A pond skimmer's lift works by a drum with two crossed cam grooves, in which two fixed shoes ride. Your part forms the lower border of those grooves over half the drum, and a second piece closes the circle. That makes 100 a year.

Heights are from the lower end of the drum's ABS tube, which is 310 outside. A sleeve of 334 bore surrounds the drum. Each shoe is 24.6 wide and 96 long, and fills radius 155.6 to 165.5. The shoes' centres follow height = 130 + 110 cos θ and 130 − 110 cos θ. Your half runs from θ = 180° to 360°.

Normally the drum's weight rests on the shoes through the grooves' upper border, and they pass just clear of this one. If somebody lifts the machine by its basket while the drum is up, each shoe presses down on it with up to 160 N. It all runs in water.

The piece is a curved ABS plate, formed hot from sheet, with its upper flank milled. ABS bonds to the tube with solvent cement.

It fills radius 155.1 to 165.1, which leaves 0.1 for cement behind it and nearly 2 mm to the sleeve. The flank lies 13 mm below the shoe's path, measured square to it, so a 26 mm groove gives the shoe 1.4 of play. The border follows whichever path is lower. The plate is therefore 7 high at its ends and rises to a 114 mm peak in the middle.

The ends are where the grooves turn and run level, so a shoe crosses the joint without a change of slope. Each end stops 0.1° short, so the halves cannot jam. Two 6.2 mm dowel holes, 35° to each side of the middle and 25 up, fix its place before cementing.

CAD program (build123d, mm):

```python
"""Lower cam. Half a crown. The halves meet where the grooves turn and run level."""

import math
from functools import cache
from build123d import *

CEMENT = 0.1
DRUM_R, DRUM_Z, DRUM_H = 165, 449, 292
CAM_Z = 579
STROKE = 220
GROOVE_W = 26
GROOVE_DEPTH = 10
CROWN_ANGLE = 89.9
DOWEL_D, DOWEL_L, DOWEL_APART, DOWEL_ANGLE = 6, 13, 105, 35  # flush, two in each plate; the plates are pinned dry, and thin cement is then run in behind them
DRUM_TUBE_R = DRUM_R - GROOVE_DEPTH
CAM_BACK_R = DRUM_TUBE_R + CEMENT
CAM_R, CAM_FACE_R = CAM_BACK_R + GROOVE_DEPTH / 2, CAM_BACK_R + GROOVE_DEPTH


def polar(r, angle, z=0.0):
    return Vector(r * math.cos(math.radians(angle)), r * math.sin(math.radians(angle)), z)


def facing(point, way):
    """A place at the point, with its z along the way."""
    return Location(Plane(origin=point, z_dir=way))


def radial(r, angle, z, sign=1):
    """A place on a cylinder, with its z pointing out of it, or into it."""
    return facing(polar(r, angle, z), polar(sign, angle))


def chamfered(points):
    """An outline whose corners with a third number are cut back by that much."""
    out = []
    for before, (r, z, *size), after in zip([points[-1], *points], points, [*points[1:], points[0]]):
        for other in (before, after) if size else ():
            length = math.dist((r, z), other[:2])
            out.append((r + (other[0] - r) * size[0] / length, z + (other[1] - z) * size[0] / length))
        out += [] if size else [(r, z)]
    return out


def profile(points):
    """The half section of a round piece, from (radius, height) corners."""
    with BuildSketch(Plane.XZ) as sketch:
        with BuildLine():
            Polyline(*chamfered(points), close=True)
        make_face()
    return sketch.sketch


def ring_profile(inner, outer, z0, z1, edge=0):
    corner = (edge,) if edge else ()
    return profile([(inner, z0, *corner), (outer, z0, *corner), (outer, z1, *corner), (inner, z1, *corner)])


def groove_flanks(turn):
    """Heights on the drum of one groove's two flanks. The lift is harmonic; the steepest pressure angle is 34.5 degrees."""
    angle = math.radians(turn)
    middle, half = CAM_Z - DRUM_Z + STROKE / 2 * math.cos(angle), GROOVE_W / 2 * math.hypot(1, STROKE / 2 * math.sin(angle) / CAM_R)
    return middle - half, middle + half


@cache
def cam_plates():
    """What two closed grooves, half a turn apart, leave of the drum's skin, from the bottom up."""
    inner, outer = DRUM_TUBE_R - 2, DRUM_R + 2
    sections = [Wire.make_polygon([polar(inner, turn, low), polar(outer, turn, low), polar(outer, turn, high), polar(inner, turn, high)])
                for turn in range(0, 361, 10) for low, high in [groove_flanks(turn)]]
    halves = [Solid.make_loft(sections[:19]), Solid.make_loft(sections[18:])]
    with BuildPart() as skin:
        revolve(ring_profile(CAM_BACK_R, CAM_FACE_R, 0, DRUM_H).rotate(Axis.Z, 90))
        for turn in (0, 180):
            add([half.rotate(Axis.Z, turn) for half in halves], mode=Mode.SUBTRACT)
    return skin.solids().sort_by(Axis.Z)


CROWN_MIDDLE = 270
LOWER_DOWELS, ISLAND_DOWELS, UPPER_DOWELS = ([radial(CAM_FACE_R, middle + turn + side * DOWEL_ANGLE, CAM_Z - DRUM_Z + up) for turn in (0, 180) for side in (1, -1)]
                                             for middle, up in ((CROWN_MIDDLE, -DOWEL_APART), (0, 0), (CROWN_MIDDLE, DOWEL_APART)))
DOWEL_HOLE_D = DOWEL_D + 2 * CEMENT


def cam_plate(skin, middle, reach, dowels):
    """So many degrees of the drum's skin to each side of the middle, with two dowel holes."""
    with BuildPart() as cam:
        add(skin)
        for side in (1, -1):
            split(bisect_by=Plane(origin=(0, 0, 0), z_dir=polar(1, middle + side * (reach - 90))))
        with Locations(*dowels[:2]):
            Cylinder(DOWEL_HOLE_D / 2, 3 * DOWEL_L, mode=Mode.SUBTRACT)
    return cam.part


with BuildPart() as cam:
    add(cam_plate(cam_plates()[0], CROWN_MIDDLE, CROWN_ANGLE, LOWER_DOWELS))

result = cam.part
```
